In a small classroom robot each gearmotor lies on the circuit board. Hold it there and keep long hair out.

Datum: board top under the middle of the gearbox's front face, shaft towards +x, z up. The motor is 12 mm wide and 10 high; its body ends at x -24, and a 5 mm boss at its back at x -25.5. Solder tabs at y ±3.5 reach x -25.8; their 0.8 mm leads leave upward. The gearbox's end plates, 0.7 thick, have front faces at x 0 and -8.3.

The 1.6 mm board has 2.2 mm holes at (-13.5, ±10.8) and 1.6 mm holes at (-9, ±9.3). The wheel starts at x 0.9, the opposite motor's space at x -29.2.

A cell holder's underside hangs at z 16.5, from x -3 inward. Back its end when a cell is pressed in with 30 N. Fitting or pulling the wheel loads the gearbox with up to 108 N along x. We need 120,000 a year.

One ABS hood can enclose the motor, hold it and back the cell holder. It is injection moulded, open below and at the shaft end, with 1.25 mm walls and 1 degree of draft, so a plain two-plate mould makes it.

The wheel's push is the main load. Ribs reach 0.55 mm in behind the front plate and ahead of the rear plate, with 0.1 mm of play. Two ribs, about 8.7 mm high, take 108 N at 11 MPa. Small V-ribs crush by 0.1 mm at the sides and 0.2 mm under the roof, and take up the looseness.

Two 1.5 mm pegs locate the hood. Ear bosses, 7 mm high, take thread-forming screws from below. The pegs alone would see 31 MPa in shear at 108 N, so the screws must be tight.

A hollow rest ends at z 16.3, almost over the rear pair of roof ribs, and passes the cell's push into the gearbox plate. Two 1.6 mm slots let the leads out.

CAD program (build123d, mm):

```python
"""Motor cover. A hood over one gearmotor. The origin is on the board under the gearbox face, and the shaft points to +x."""

import math
from build123d import *

UP = (Align.CENTER, Align.CENTER, Align.MIN)
DOWN = (Align.CENTER, Align.CENTER, Align.MAX)
SIDES = (1, -1)
DRAFT = 1
LEAN = math.tan(math.radians(DRAFT))
ROOT_R = 0.4  # inside corners of the mouldings
MOTOR_W, MOTOR_H = 12, 10
GEARBOX_L = 9
PLATE_T = 0.7
PLATE_Z = (0, -5.2, PLATE_T - GEARBOX_L)  # front faces of the three plates
TAB_PITCH = 7
PEG_HOLE, PEG_PLAY, PEG_L, PEG_LEAD_IN = 1.6, 0.1, 1.3, 0.3  # two pegs locate the hood in the board
COVER_L, COVER_W, COVER_WALL, COVER_ROOF, COVER_EDGE_R = 28.2, 15, 1.25, 1.1, 1.5
EAR_FROM_FACE, EAR_Y, EAR_D, EAR_BOSS_D, EAR_BOSS_H, EAR_RIB_T = 13.5, 10.8, 6, 4.4, 7, 1.2
COVER_SCREW_D = 2
COVER_PILOT = 1.6
REST_FROM_FACE, REST_D, REST_BORE, REST_GAP = 8.7, 5, 3, 0.2
KEY_RIB_W, KEY_RIB_H, KEY_RIB_PLAY, KEY_RIB_NOSE, COVER_LEAD_IN = 1.1, 0.55, 0.1, 1, 0.3
CRUSH_W, ROOF_CRUSH, SIDE_CRUSH = 0.6, 0.2, 0.1  # V-ribs, whose tips the gearbox flattens by this much
CRUSH_FROM_FACE, ROOF_RIB_Y, GUIDE_FROM_FACE = (0.5, 8.6), 2.7, 21.5
COVER_PEG_FROM_FACE, COVER_PEG_Y, COVER_FOOT_R = 9, 9.3, 1.5
WIRE_SLOT_W, WIRE_SLOT_L = 1.6, 4.2
POST_H = 16.5


def peg(hole):
    """It hangs from z = 0, and ends inside the board."""
    with BuildPart() as part:
        Cylinder((hole - PEG_PLAY) / 2, PEG_L, align=DOWN)
        chamfer(part.edges().group_by(Axis.Z)[0], min(PEG_LEAD_IN, hole / 5))
    return part.part


high, inside = MOTOR_H + COVER_ROOF, COVER_W - 2 * COVER_WALL
ears, locating_peg = [(-EAR_FROM_FACE, s * EAR_Y, 0) for s in SIDES], peg(PEG_HOLE)
with BuildPart() as cover:
    with BuildSketch():
        Rectangle(COVER_L, COVER_W, align=(Align.MAX, Align.CENTER))
    extrude(amount=high, taper=DRAFT)
    roof = cover.edges().group_by(Axis.Z)[-1].sort_by(Axis.X)[:-1]
    fillet([*roof, *cover.edges().filter_by(lambda e: e.center().X < 1 - COVER_L and 1 < e.center().Z < high - 1)], COVER_EDGE_R)
    with BuildSketch(Plane.XY.shift_origin((-EAR_FROM_FACE, 0, 0))):
        SlotCenterToCenter(2 * EAR_Y, EAR_D, rotation=90)
    extrude(amount=COVER_WALL, taper=DRAFT)
    # beside each ear a foot carries a peg
    with BuildSketch():
        with Locations((COVER_FOOT_R - COVER_PEG_FROM_FACE, 0)):
            RectangleRounded(EAR_FROM_FACE - COVER_PEG_FROM_FACE + COVER_FOOT_R, 2 * (COVER_PEG_Y + COVER_FOOT_R), COVER_FOOT_R, align=(Align.MAX, Align.CENTER))
    extrude(amount=COVER_WALL, taper=DRAFT)
    with Locations(*[(-COVER_PEG_FROM_FACE, s * COVER_PEG_Y) for s in SIDES]):
        add(locating_peg)
    with BuildSketch(Plane.XY.shift_origin((-EAR_FROM_FACE, 0, 0))):
        Rectangle(EAR_RIB_T, 2 * EAR_Y)
    extrude(amount=EAR_BOSS_H, taper=DRAFT / 2)
    with Locations(*ears):
        Cone(EAR_BOSS_D / 2, EAR_BOSS_D / 2 - EAR_BOSS_H * LEAN, EAR_BOSS_H, align=UP)
    with Locations(*[Location(at, (180, 0, 0)) for at in ears]):
        CounterSinkHole(COVER_PILOT / 2, COVER_SCREW_D / 2 + 0.1, EAR_BOSS_H, 60)
    # a hollow rest backs the end of the cell holder when a cell is pressed in
    with Locations((-REST_FROM_FACE, 0, high)):
        rest = POST_H - REST_GAP - high
        Cone(REST_D / 2, REST_D / 2 - rest * LEAN, rest, align=UP)
        Cone(REST_BORE / 2 - rest * LEAN, REST_BORE / 2, rest, align=UP, mode=Mode.SUBTRACT)
    with BuildSketch():
        with Locations((COVER_WALL - COVER_L, 0)):
            Rectangle(COVER_L, inside, align=(Align.MIN, Align.CENTER))
    extrude(amount=MOTOR_H, taper=DRAFT, mode=Mode.SUBTRACT)
    fillet(cover.edges().filter_by_position(Axis.Z, MOTOR_H - 0.1, MOTOR_H + 0.1).filter_by(Axis.X), ROOT_R)
    with BuildSketch(Plane.XY.offset(COVER_LEAD_IN)):
        with Locations((COVER_WALL - COVER_L + COVER_LEAD_IN * LEAN, 0)):
            Rectangle(COVER_L, inside - 2 * COVER_LEAD_IN * LEAN, align=(Align.MIN, Align.CENTER))
    extrude(amount=COVER_LEAD_IN, dir=(0, 0, -1), taper=-40, mode=Mode.SUBTRACT)
    # ribs with pointed noses reach in behind the front plate and ahead of the rear plate of the gearbox
    with BuildSketch(Plane.XY.offset(MOTOR_H + ROOT_R)):
        along = (-PLATE_T - KEY_RIB_PLAY - KEY_RIB_W / 2, PLATE_Z[2] + KEY_RIB_PLAY + KEY_RIB_W / 2)
        with Locations(*[(x, s * (MOTOR_W / 2 - KEY_RIB_H + COVER_WALL * 2 / 3)) for x in along for s in SIDES]):
            Rectangle(KEY_RIB_W, COVER_WALL * 4 / 3)
    ribs = extrude(amount=MOTOR_H + ROOT_R - KEY_RIB_NOSE - COVER_LEAD_IN, dir=(0, 0, -1), taper=DRAFT / 2, mode=Mode.PRIVATE)
    add(ribs)
    extrude(ribs.faces().group_by(Axis.Z)[0], KEY_RIB_NOSE, dir=(0, 0, -1), taper=18)
    # V-ribs on the walls grip the front and rear plate of the gearbox, and a third pair guides the can
    with BuildSketch(Plane.XY.offset(MOTOR_H / 3)):
        for x, crush in zip((*CRUSH_FROM_FACE, GUIDE_FROM_FACE), (SIDE_CRUSH, SIDE_CRUSH, 0)):
            with Locations(*[(-x, s * (MOTOR_W / 2 - crush + CRUSH_W / 2)) for s in SIDES]):
                RegularPolygon(CRUSH_W / 2, 4)
    extrude(amount=MOTOR_H * 2 / 3 + ROOT_R)
    # V-ribs under the roof press both plates onto the board as the screws are drawn tight
    with BuildSketch(*[Plane.YZ.offset(-x) for x in CRUSH_FROM_FACE]):
        with Locations(*[(s * ROOF_RIB_Y, MOTOR_H - ROOF_CRUSH + CRUSH_W / 2) for s in SIDES]):
            RegularPolygon(CRUSH_W / 2, 4)
    extrude(amount=CRUSH_W / 2, both=True)
    # slots for the two leads, open downward
    with BuildSketch():
        with Locations(*[(-COVER_L, s * TAB_PITCH / 2) for s in SIDES]):
            SlotOverall(2 * WIRE_SLOT_L, WIRE_SLOT_W)
    extrude(amount=high, taper=DRAFT, mode=Mode.SUBTRACT)

result = cover.part
```
